- Upper half of the camera housing at the front of a low mobile robot.
- Datum: the robot's centre line, the drive axle (forward is negative y) and the floor.
- Lower shell: its level rim is at z = 237. The outline runs from ±107 mm at y = −310 and −392 to ±17 at y = −455, with 14 mm corners in front and 7 mm behind.
- The shell can hold the lid at (±78, −355) and (0, −368), from below; nothing should show on top.
- Inside, two tilted cameras reach up to z = 246.
- Racks pass over it: stay below z = 255.
- It sees knocks and dust, 0 to 40 °C, and sits beside electronics, so it must not feed a fire.
- 800 a year.

I mould it in flame-retardant PC-ABS, which takes knocks and gives a clean outside with the fixings on the inside. The wall is 2.5 mm. The top lies at z = 253, 2 mm below the limit, and the ceiling at 250.5 clears the cameras by over 4 mm.

The sides lean in 0.4 mm over the first 14 mm so that the lid leaves the mould, then turn over a 2 mm bevel to the flat top.

Three posts reach down to the rim at the shell's fixing points. They taper from 6.6 to 6 mm, with a tapered pilot hole for a 2.9 mm tapping screw from below. At their roots they are rounded by 0.6 mm.

A shallow oval, 38 × 16 mm, is sunk 0.8 mm into the top near the tip and leaves 1.7 mm of wall.

The model, in CadQuery:

```python
"""Head lid."""

import math
import cadquery as cq

WALL = 2.5
ROOT_R = 0.6
HEAD_X, HEAD_REAR, HEAD_SHOULDER, HEAD_TIP, HEAD_TIP_X = 107, 310, 392, 455, 17
HEAD_CREASE = 236
HEAD_TOP = 253
HEAD_R = 14
HEAD_REAR_R = 7
HEAD_SEAM = HEAD_CREASE + 1  # the shell's rim ends in a land above the crease, not in a feather edge
DIMPLE_W, DIMPLE_L, DIMPLE_Y, DIMPLE_DEEP = 38, 16, 428, 0.8  # oval sunk in the lid
HEAD_TOWERS = [(-78, -355), (78, -355), (0, -368)]


def taper(d0, d1, z0, z1):
    return cq.Workplane(obj=cq.Solid.makeCone(d0 / 2, d1 / 2, z1 - z0, pnt=cq.Vector(0, 0, z0)))


def both_sides(points):
    """An outline from its half at +x, given from -y to +y."""
    return [*points, *((-x, y) for x, y in reversed(points))]


def moved_in(points, inset):
    """The corners of an anticlockwise outline whose sides are all moved inward alike."""
    sides = []
    for (x0, y0), (x1, y1) in zip(points, points[1:] + points[:1]):
        length = math.hypot(x1 - x0, y1 - y0)
        a, b = (y0 - y1) / length, (x1 - x0) / length
        sides.append((a, b, a * x0 + b * y0 + inset))
    return [((c * e - b * f) / (a * e - b * d), (a * f - c * d) / (a * e - b * d)) for (a, b, c), (d, e, f) in zip(sides[-1:] + sides[:-1], sides)]


def boss(d0, d1, z0, z1, r=ROOT_R):
    """A tapered boss that stands on a wall at z0, into which it is rounded."""
    sunk, toe = z0 + math.copysign(0.5, z0 - z1), d0 / 2 + 1.5 * r
    points = [(0, sunk), (toe, sunk), (toe, z0), (d0 / 2, z0), (d1 / 2, z1), (0, z1)]
    profile = (
        cq.Sketch()
        .polygon(points + points[:1])
        .vertices(cq.selectors.NearestToPointSelector((d0 / 2, z0, 0)))
        .fillet(r)
        .reset()
    )
    return cq.Workplane("XZ").placeSketch(profile).revolve(360, (0, 0, 0), (0, 1, 0))


HEAD = both_sides([(HEAD_TIP_X, -HEAD_TIP), (HEAD_X, -HEAD_SHOULDER), (HEAD_X, -HEAD_REAR)])


def head_plan(inset):
    points = moved_in(HEAD, inset)
    return (
        cq.Sketch()
        .polygon(points + points[:1])
        .vertices("not >Y")
        .fillet(HEAD_R - inset)
        .reset()
        .vertices(">Y")
        .fillet(HEAD_REAR_R - inset)
        .reset()
    )


def crown_of_head(wall, z0):
    rows = [(z0, 0), (HEAD_TOP - 2 - wall / 2, 0.4), (HEAD_TOP - wall, 2.4 - wall / 2)]
    plans = [head_plan(inset + wall).moved(cq.Location(cq.Vector(0, 0, z))) for z, inset in rows]
    return cq.Workplane("XY").placeSketch(*plans).loft(ruled=True)


dimple = (
    cq.Workplane("XY", origin=(0, -DIMPLE_Y, HEAD_TOP))
    .slot2D(DIMPLE_W, DIMPLE_L)
    .extrude(-DIMPLE_DEEP, taper=45)
)
post = boss(6.6, 6, HEAD_TOP - WALL, HEAD_SEAM)
bore = taper(2.4, 2.1, HEAD_SEAM, HEAD_TOP - WALL)

lid = crown_of_head(0, HEAD_SEAM).cut(crown_of_head(WALL, HEAD_SEAM - 1)).cut(dimple)
for x, y in HEAD_TOWERS:
    lid = lid.union(post.translate((x, y, 0))).cut(bore.translate((x, y, 0)))

result = lid
```
